- Upper half of the case of a knee brace's hydraulic module, worn under trousers.
- Datum: knee axis; u toward the hip, v forward, w outward from the module's back.
- Lower half: its rim lies at w = 16, from u = -34 to 193. M2.5 inserts at (-25.5, 3), (9, 17), (69, 22.5), (122, 17), (183, 4), (181, -36.5), (117, -37.7), (73, -37.5), (21, -46), (-17, -44).
- Tallest parts inside: screw heads up to w = 28, near u = 13 to 23, v = 0.
- Hydraulic block: top at w = 24; at u = 90 its sides lie at v = -33.5 and 10.5. A tie on it reaches w = 27 and ends at u = 90.2. Splashes from the knee end must not reach the electronics beyond u = 90, nor the battery at u = 31.5 to 111.5, v = 12.3 to 18.3, up to w = 23.5.
- Hip end, at u = 193: an end plate, held on the cover by two 2.2 mm tapping screws at v = -8 and 5, w = 22. Through it a 9 mm thumb knob at v = -1.5, w = 13 is pushed in by 3 mm; its window lies in both halves of the case.
- Outside: a cable clamp with an M2.5 screw at (12.8, -28.7), which takes tugs; an 18 mm badge at (46, -10).
- Stay below w = 34.
- Knocks, sweat, -10 to 50 °C. Opened for service. 300 a year.

At 300 a year a mould for this shape would weigh on every piece, so the cover is sintered from PA12. That also lets outer ribs, inner walls and bosses come in one piece, and nylon takes knocks.

The wall is 1.6 mm. The crown stands at w = 30, so its inside is at 28.4 and clears the tallest screw heads by 0.4 mm. Round the crown the cover drops to w = 26, with edges rounded by 5 mm. Two raised fields, at the knee and round the badge, stand 1.4 mm above the crown.

Ten screws sit in sunk holes, with their seats at w = 23, so that no head catches on cloth. One of them can't stay over its insert at (-17, -44): its axis would lie only 2.6 mm inside the outline, so that its 5 mm hole would break through the rounded edge and the head stand out by about 0.3 mm. This screw therefore sits 1.8 mm further inward, at (-16, -42.5), where the hole's rim stands about 0.5 mm above the head all round and the boss still joins the wall. The designer of the lower half is asked to move the insert and its boss to the same place; without that, the screw misses its insert. Splash walls 1 mm thick hang inside and pass round the block with 0.3 mm of gap, with a notch above the block for a lead.

The clamp gets a flat seat, and its screw a boss with a 3.5 mm hole for a metal insert, because a tug would strip a thread in nylon. The badge lies in a recess 0.7 mm deep.

The part in CadQuery (millimetres):

```python
"""Outer cover."""

import math
import cadquery as cq

CASE_WALL, SEAM, LID_TOP, LID_EDGE, CROWN = 1.6, 16, 26, 5, 30
CASE_OUTLINE = [(-34, 16, 30), (-34, -59, 37), (82, -41.5, 200), (215, -42, 0), (215, 7, 0), (160, 11, 150), (72, 34, 250)]
HUMP_FOOT = [(-28, 10, 24), (-28, -52, 31), (82, -35, 200), (156, -35.5, 12), (156, 5, 12), (72, 27, 230)]
HUMP_CROWN = [(-21, 7, 19), (-21, -37, 21), (82, -24.5, 200), (142, -25, 9), (142, 3, 9), (72, 10.5, 400)]
HUMP_LEVELS = [(0, LID_TOP - 0.5), (0.5, 28.6), (1, CROWN)]
HIP_END, KNOB_BOX_END, KNOB_BOX_V, KNOB_RAMP_FROM, KNOB_RAMP_HIGH = 186, 193, -11, 170, 1.2
COVER_SCREWS = [(-25.5, 3), (9, 17), (69, 22.5), (122, 17), (183, 4), (181, -36.5), (117, -37.7), (73, -37.5), (21, -46), (-16, -42.5)]  # the last one keeps its sunk hole inside the rounded edge
COVER_SEAT, BOSS_R, INSERT_HOLE = 23, 3.1, 3.5
RIB_V, RIB_FROM, RIB_TO, RIB_R, RIB_W = (2.5, -12, -26.5), 120, 166, 7, 23.6
BADGE_AT = (46, -10)
BADGE_D = 18
DROP_HIGH = 1.4
KNEE_DROP = [(-8, -17, 11), (18, -6, 5), (-7, -11, 7)]
BADGE_DROP = [(*BADGE_AT, 13), (77, 2, 5), (43, -2.5, 8)]
DROP_BLEND = [(2.6, CROWN - 1.5), (0.9, CROWN + 0.1), (-0.5, CROWN + 1.1), (-1.8, CROWN + DROP_HIGH)]  # so much wider at each height
BROW, BROW_BLEND = [(4, -4), (48, 5, 200), (100, 6.5, 200), (128, 3)], [(6.5, CROWN - 1.4), (1.2, CROWN + 0.7)]  # the ridge from the knee drop to the front rib
PLUG_AT = (5, -37.5)
PLUG_TURN = -5
PLUG_SCREW = (7, 9.5)
KNOB_AT, KNOB_D, KNOB_U = (-1.5, 13), 9, 189.8
END_SCREWS = [(v, 22) for v in (-8, 5)]
CYL_V = -23
BLOCK_TO = 150
BLOCK_TOP = 24
BARREL = 10.5
ACC_V = 0
SPOOL_AT = (3, 8.7)
SPOOL_TRAVEL = 3
CELL_AT = (71.5, 15.3)
CELL_SIZE = (80, 6, 20)
PARTITION_T, PARTITION_FROM, BULKHEAD_U, PARTITION_GAP = 1, 29.5, 90.5, 0.3  # walls that keep splashes from the cell and the main board


def level(z):
    return cq.Plane.named("XY", (0, 0, z))


def across(u):
    return cq.Plane.named("YZ", (u, 0, 0))


def above(z):
    """All the room above a height."""
    return cq.Workplane(level(z)).box(500, 300, 100, centered=(True, True, False))


def contour(points, plane):
    """A closed outline through (x, y) or (x, y, corner radius)."""
    spots = [cq.Vector(p[0], p[1]) for p in points]
    path = []
    for k, (p, spot) in enumerate(zip(points, spots)):
        r = (*p, 0)[2]
        if not r:
            path.append([(spot.x, spot.y)])
            continue
        back = (spots[k - 1] - spot).normalized()
        onward = (spots[(k + 1) % len(spots)] - spot).normalized()
        half = back.getAngle(onward) / 2
        bend = [
            spot + back * (r / math.tan(half)),
            spot + (back + onward).normalized() * (r / math.sin(half) - r),
            spot + onward * (r / math.tan(half)),
        ]
        path.append([(q.x, q.y) for q in bend])

    outline = cq.Workplane(plane).moveTo(*path[-1][-1])
    for start, *arc in path:
        outline = outline.lineTo(*start)
        if arc:
            outline = outline.threePointArc(*arc)
    return outline.close()


def lobes(rolls, plane):
    """A taut line round rolls (x, y, r)."""
    runs = []
    for a, b in zip(rolls, rolls[1:] + rolls[:1]):
        du, dv = b[0] - a[0], b[1] - a[1]
        way = math.atan2(dv, du) - math.asin((b[2] - a[2]) / math.hypot(du, dv))
        right = (math.sin(way), -math.cos(way))
        runs.append([(x + right[0] * r, y + right[1] * r) for x, y, r in (a, b)])

    outline = cq.Workplane(plane).moveTo(*runs[0][0])
    for k, (_, end) in enumerate(runs):
        onward = runs[(k + 1) % len(runs)][0]
        outline = outline.lineTo(*end).tangentArcPoint(onward, relative=False)
    return outline.close()


def moved_out(points, by, close=False):
    """A counter-clockwise polygon with each side moved outward."""
    out = []
    for k, p in enumerate(points):
        before = (p - points[k - 1] if k or close else points[1] - p).normalized()
        after = (points[(k + 1) % len(points)] - p).normalized() if close or k + 1 < len(points) else before
        mitre = (before + after) * (1 / (1 + before.dot(after)))
        out.append(p + cq.Vector(mitre.y, -mitre.x) * by)
    return out


def grown(points, by, close=True):
    """A counter-clockwise outline with corner radii, moved outward."""
    spots = [cq.Vector(p[0], p[1]) for p in points]
    out = []
    for k, (p, q) in enumerate(zip(points, moved_out(spots, by, close))):
        r = (*p, 0)[2]
        bend = (spots[k] - spots[k - 1]).cross(spots[(k + 1) % len(spots)] - spots[k]).z
        out.append((q.x, q.y, r and r + math.copysign(1, bend) * by))
    return out


def band(points, thick, plane):
    """The section of a bent strip round its middle line."""
    right, left = grown(points, thick / 2, False), grown(points, -thick / 2, False)
    return contour(right + left[::-1], plane)


def loft(sections, ruled=True):
    return cq.Workplane(obj=cq.Solid.makeLoft([s.val() for s in sections], ruled))


def hip_cut(inset):
    return contour([(HIP_END - inset, -60), (240, -60), (240, 30), (KNOB_BOX_END - inset, 30), (KNOB_BOX_END - inset, KNOB_BOX_V + inset),
                    (HIP_END - inset, KNOB_BOX_V + inset)], level(-1))


def case_body(inset):
    """The case's outside, or with a wall as inset the room in it."""
    case = contour(grown(CASE_OUTLINE, -inset), level(inset)).extrude(LID_TOP - 2 * inset)
    case = case.faces(">Z").edges("not >X").fillet(LID_EDGE - inset)

    hump = []
    for f, w in HUMP_LEVELS:
        outline = [[a + (b - a) * f for a, b in zip(foot, crown)] for foot, crown in zip(HUMP_FOOT, HUMP_CROWN)]
        hump.append(contour(grown(outline, -inset / 4), level(w - inset)))
    case = case.union(loft(hump, ruled=False))

    r = RIB_R - inset
    for v in RIB_V:
        rib = contour([(RIB_FROM, 0), (RIB_TO - inset, 0), (RIB_TO - inset, r, r - 0.5), (RIB_FROM + 14, r, 60), (RIB_FROM, r - 1.5)],
                      cq.Plane.named("XY", (0, v, RIB_W)))
        case = case.union(rib.revolve(360, (0, 0, 0), (1, 0, 0)).intersect(above(LID_TOP - inset - 0.7)))
    return case.cut(hip_cut(inset).extrude(40))


def knob_finger(play, plane):
    return lobes([(*KNOB_AT, KNOB_D / 2 + play), (*SPOOL_AT, 2.5 + play)], plane)


def partitions(low, high):
    """The splash walls between two heights: along the cell, and across the case round the block."""
    front, back = ACC_V + BARREL + PARTITION_GAP, CYL_V - BARREL - PARTITION_GAP
    inner, end, cell_end = PARTITION_FROM + PARTITION_T, BULKHEAD_U + PARTITION_T, CELL_AT[0] + CELL_SIZE[0] / 2 + 1
    walls = contour([(PARTITION_FROM, 40), (PARTITION_FROM, front), (BULKHEAD_U, front), (BULKHEAD_U, -50), (end, -50), (end, front), (cell_end, front),
                     (cell_end, front + PARTITION_T), (inner, front + PARTITION_T), (inner, 40)], level(low)).extrude(high - low)
    block = contour([(0, back), (BLOCK_TO, back), (BLOCK_TO, front), (0, front)], level(0)).extrude(BLOCK_TOP + PARTITION_GAP)
    notch = cq.Workplane("XY", origin=(BULKHEAD_U, 0, BLOCK_TOP)).box(4, 1.6, 3.6)  # for a lead
    return walls.cut(block).intersect(case_body(CASE_WALL / 2)).cut(notch)


top = CROWN + DROP_HIGH
turn = math.radians(PLUG_TURN)
plug_place = cq.Plane((*PLUG_AT, CROWN), (math.cos(turn), math.sin(turn), 0), (0, 0, 1))
clamp_screw = plug_place.toWorldCoords(PLUG_SCREW)

cover = case_body(0).intersect(above(SEAM))
for drop in (KNEE_DROP, BADGE_DROP):
    cover = cover.union(loft([lobes([(u, v, r + more) for u, v, r in drop], level(w)) for more, w in DROP_BLEND]))
cover = cover.union(loft([band(BROW, wide, level(w)) for wide, w in BROW_BLEND]))
cover = cover.union(loft([
    contour([(KNOB_BOX_V, LID_TOP - 1.5), (6.8, LID_TOP - 1.5), (4, LID_TOP + rise, 3), (KNOB_BOX_V, LID_TOP + rise, 1)], across(u))
    for u, rise in ((KNOB_RAMP_FROM, -0.1), (KNOB_BOX_END, KNOB_RAMP_HIGH))
]))

seat = [(0, -4.5, 2), (11, -4.5, 2), (11, 13.5, 3), (3, 13.5, 3)]
cover = cover.union(contour(seat, plug_place).extrude(-3.4))
cover = cover.cut(contour(seat, plug_place).extrude(2))

bosses = cq.Workplane(level(SEAM - 1)).pushPoints(COVER_SCREWS).circle(BOSS_R + 0.2).extrude(20)
cover = cover.cut(case_body(CASE_WALL).cut(bosses))
cover = cover.union(partitions(SEAM, CROWN))

cover = cover.cut(cq.Workplane("XY", origin=(*BADGE_AT, top)).circle((BADGE_D + 0.4) / 2).extrude(-0.7))
cover = cover.union(cq.Workplane("XY", origin=(clamp_screw.x, clamp_screw.y, CROWN - 1)).circle(BOSS_R).extrude(-4))
cover = cover.cut(cq.Workplane("XY", origin=(clamp_screw.x, clamp_screw.y, CROWN)).circle(INSERT_HOLE / 2).extrude(-5))

cover = cover.cut(cq.Workplane(level(SEAM - 1)).pushPoints(COVER_SCREWS).circle(1.55).extrude(COVER_SEAT - SEAM + 1))
cover = cover.cut(cq.Workplane(level(COVER_SEAT)).pushPoints(COVER_SCREWS).circle(2.5).extrude(top - COVER_SEAT))

# Bosses for the end plate's screws, and the window for the knob.
cover = cover.union(cq.Workplane(across(KNOB_BOX_END)).pushPoints(END_SCREWS).circle(2.4).extrude(-6.5))
cover = cover.cut(cq.Workplane(across(KNOB_BOX_END)).pushPoints(END_SCREWS).circle(1.7 / 2).extrude(-5.5))
cover = cover.cut(knob_finger(0.5, across(KNOB_BOX_END)).extrude(KNOB_U - SPOOL_TRAVEL - KNOB_BOX_END))

result = cover
```
